This is the floor of the electrical bay in a greenhouse robot. It lies on the welded tube frame and keeps spray from the wheels out. Datum: the robot's middle, x to the right, y to the rear, in mm.

- Frame tubes, 38.1 wide: along the robot at x = ±368 and, between y = ±171, at ±170; across at y = ±190 and ±345.
- Body walls stand at x = ±388 and y = ±482.
- A mast pad, 190 × 206, lies on the tubes at (0, 280).
- A 20 kg battery lies at (0, 30), held by a strap with M5 fixings at (±218, 30).
- An 8 kg equipment plate has M5 fixings at (±328, −447) and (±328, −157).
- Leads with plugs pass in grommets for 32 mm holes at (0, −118), (±95, −118), (±215, −118) and (−148, 405).
- Nuts are reached from above only.
- 30 a year.

The tubes do the carrying, so this can be thin sheet. I take 1.52 mm DC01, laser-cut flat, welded to the frame and coated with it. The battery's ends rest over the two inner tubes at x = ±170, and the equipment plate spans the cross tubes.

At 760 × 960 mm the sheet overlaps the outer tubes and stays clear of the body walls.

The mast must not stand on sheet. A window of 191 × 207 mm lets its pad sit directly on the tubes with 0.5 mm to spare all round.

Since nobody can hold a bolt head from below, the six fixings are studs pressed into 5 mm holes. All of them miss the tubes, so their heads have room underneath. The six lead holes are 32 mm, which passes a plug before the grommet closes round its cable. They fall between the tubes too.

The model, in CadQuery:

```python
"""Floor pan."""

import cadquery as cq

SKIN = 1.52  # all outer sheet
GROMMET_HOLE = 32
PAN_SIZE = (760, 960)
LEADS_Y = -118  # between drive plate and battery
PAN_GROMMETS = {"right": (95, LEADS_Y), "left": (-95, LEADS_Y), "front": (215, LEADS_Y), "rear": (-148, 405), "reader": (0, LEADS_Y),
                "edges": (-215, LEADS_Y)}
MAST_Y = 280
MAST_PAD = (190, 206)
BATTERY_Y = 30
STRAP_STUD_X = 218
DRIVE_PLATE_Y = -302
DRIVE_PLATE_STUDS = [(x, y) for x in (-328, 328) for y in (-145, 145)]
PAN_STUD = 5
PAN_STUDS = [(-STRAP_STUD_X, BATTERY_Y), (STRAP_STUD_X, BATTERY_Y), *[(x, DRIVE_PLATE_Y + y) for x, y in DRIVE_PLATE_STUDS]]

mast_opening = (
    cq.Workplane("XY")
    .center(0, MAST_Y)
    .rect(MAST_PAD[0] + 1, MAST_PAD[1] + 1)
    .extrude(SKIN)
    .edges("|Z")
    .fillet(6.5)
)

pan = (
    cq.Workplane("XY")
    .rect(*PAN_SIZE)
    .extrude(SKIN)
    .edges("|Z")
    .fillet(8)
    .cut(mast_opening)
)
pan = pan.cut(cq.Workplane("XY").pushPoints(list(PAN_GROMMETS.values())).circle(GROMMET_HOLE / 2).extrude(SKIN))
pan = pan.cut(cq.Workplane("XY").pushPoints(PAN_STUDS).circle(PAN_STUD / 2).extrude(SKIN))

result = pan
```
